- Keeps trousers and shoes off a tricycle's chainring and the chain's upper run.
- Datum: crank axis; x forward, z up, y to the left from the vehicle's centre.
- Chainring: 152 mm over the teeth, at y = −46. The chain's outer face is at y = −50 there, and the upper run drops gently to the rear. A six-speed freewheel also draws this run sideways: on the smallest cog its outer face is at y = −56, 300 mm behind the axis; on the largest the chain lies from y = −40 to y = −33 there.
- The crank arm sweeps past at y = −68.
- Crank and chainring carrier, a 70 mm disc, are fitted from the right after the guard. The ring's screws must be reached from there.
- Two steel tabs with 5.5 mm holes at z = 32: one at x = −280, outer face at y = −58; one at x = −105, outer face at y = −47.
- A trim ring, 124 mm outside and 72 mm inside, screws on the outer face at two points 108 mm apart across the axis, before the crank is fitted. Its screw heads stand 4.4 mm off that face.
- Kicks, sun, rain.
- 10,000 a year.

Shoes come from the right and trousers from above, so the guard is a shallow tray open toward the frame: a disc of 90 mm radius over the chainring, with a tail 298 mm back over the upper run. Its outer face is at y = −60, 8 mm inside the crank; the trim ring's screw heads leave 3.6 mm of that. Inside, the wall clears the chain by 8 mm at the chainring, and by 2 mm at the tail's end on the smallest cog.

On the largest cog the guard as drawn falls short. Its rim is at y = −43, so from about 200 mm behind the axis the chain runs beside the tray, not in it, and trousers can touch it from above. The top wall must reach 11 mm further in, to y = −32.

It is moulded in polypropylene, which bends under a kick, is stabilised against sunlight and needs no paint. Walls are 2 mm, with 3° of draft and rounded outer edges. The rim is cut away below and behind to let the chain in and out. These cuts lie along the mould's pull, so no slides are needed.

A 92 mm window passes the 70 mm carrier with 11 mm all round and gives access to the screws. The trim ring narrows the way to 72 mm, which still passes the carrier, with 1 mm all round. The rear tab touches the wall, which has a plain 5.5 mm hole. The front tab stands 11 mm further in, so a boss of that length meets it and takes a tapping screw. Two short bosses hold the trim ring.

The part in OpenSCAD (millimetres):

```openscad
// Chain guard. x runs forward and y up from the crank axis; z runs to the right
// from the rim, which is at y = -43 in the brief.

$fn = 96;

GUARD_R = 90;
GUARD_DEPTH = 17;
GUARD_WALL = 2;
GUARD_SCREWS = [[-280, 32], [-105, 32]];
DISC_SCREWS = [54, 130];
GUARD_BOSS = 11;

DRAFT = 3;
SAG = 0.02;  // of the facets along the outline
EPS = 0.01;

function polar(r, angle) = r * [cos(angle), sin(angle)];

// Arc between two directions of the outward normal; r is negative in a hollow corner.
function arc(c, r, from, to, inset, first = 0) =
    let (n = ceil(abs(to - from) / acos(1 - SAG / abs(r)) / 2))
    [for (i = [first:n]) c + polar(r - inset, from + (to - from) * i / n)];

// Direction of the outward normal of the side from a to b.
function normal(a, b) = (atan2(a.x - b.x, b.y - a.y) + 360) % 360;

// Straights and arcs through points; radius has one size for each corner.
function route(points, radius, inset) = [
    for (i = [0:len(radius) - 1])
        let (
            b = points[i + 1],
            from = normal(points[i], b),
            to = normal(b, points[i + 2]),
            c = b - polar(radius[i] / cos((to - from) / 2), (from + to) / 2)
        )
        each arc(c, radius[i], from, to, inset)
];

function outline(inset) =
    let (
        // centre of the 15 mm fillet between the tail's lower side and the disc
        y = 20 - 15,
        x = -sqrt(pow(GUARD_R + 15, 2) - y * y),
        touch = atan2(y, x)
    )
    concat(
        route([[0, GUARD_R], [-190, GUARD_R], [-298, 60], [-298, 20], [0, 20]],
              [300, 18, 18], inset),
        arc([x, y], -15, 270, touch, inset),
        arc([0, 0], GUARD_R, touch, 450, inset, first = 1)
    );

// The chain guard's outer form, or its hollow, above the rim.
module guard_body(inset) {
    height = GUARD_DEPTH - inset;
    r = 5 - inset;
    steps = 8;
    bottom = inset > 0 ? -EPS : 0;
    core = inset + (height - r) * tan(DRAFT) + r / cos(DRAFT);

    // [inset, z] up the drafted side and over the fillet
    layers = concat(
        [[inset + bottom * tan(DRAFT), bottom]],
        [for (i = [0:steps])
            let (a = DRAFT + (90 - DRAFT) * i / steps)
            [core - r * cos(a), height - r + r * sin(a)]]
    );
    n = len(outline(0));
    top = len(layers) - 1;

    polyhedron(
        points = [for (l = layers) for (p = outline(l[0])) [p.x, p.y, l[1]]],
        faces = concat(
            [[for (i = [0:n - 1]) i]],
            [for (j = [0:top - 1]) for (i = [0:n - 1])
                let (k = (i + 1) % n, low = j * n, high = low + n)
                each [[low + i, high + i, high + k], [low + i, high + k, low + k]]],
            [[for (i = [n - 1:-1:0]) top * n + i]]
        ),
        convexity = 6
    );
}

inside = GUARD_DEPTH - GUARD_WALL;
disc_screws = [for (turn = [0, 180]) polar(DISC_SCREWS[0], DISC_SCREWS[1] + turn)];

// the chain's ways in and out
module ways() {
    translate([0, 0, -EPS])
        linear_extrude(inside + EPS)
            polygon([[-320, -100], [30, -100], [30, 45], [-262, 45], [-262, 100], [-320, 100]]);
}

// position, length, d
bosses = concat(
    [[GUARD_SCREWS[1], GUARD_BOSS, 4.2]],
    [for (p = disc_screws) [p, 6, 2.9]]
);

difference() {
    union() {
        difference() {
            guard_body(0);
            guard_body(GUARD_WALL);
            ways();
            cylinder(h = 2 * GUARD_DEPTH + 2 * EPS, r = 46, center = true, $fn = 180);
        }
        for (b = bosses)
            translate([b[0].x, b[0].y, inside - b[1]])
                cylinder(h = b[1] + EPS, r1 = b[2] + 0.2, r2 = b[2] + 0.4);
    }

    for (b = bosses)
        translate([b[0].x, b[0].y, 0])
            cylinder(h = inside + (b[2] < 4 ? GUARD_WALL + EPS : 0), r = 0.4 * b[2]);

    translate([GUARD_SCREWS[0].x, GUARD_SCREWS[0].y, 0])
        cylinder(h = 2 * GUARD_DEPTH + 2 * EPS, r = 2.75, center = true);
}
```
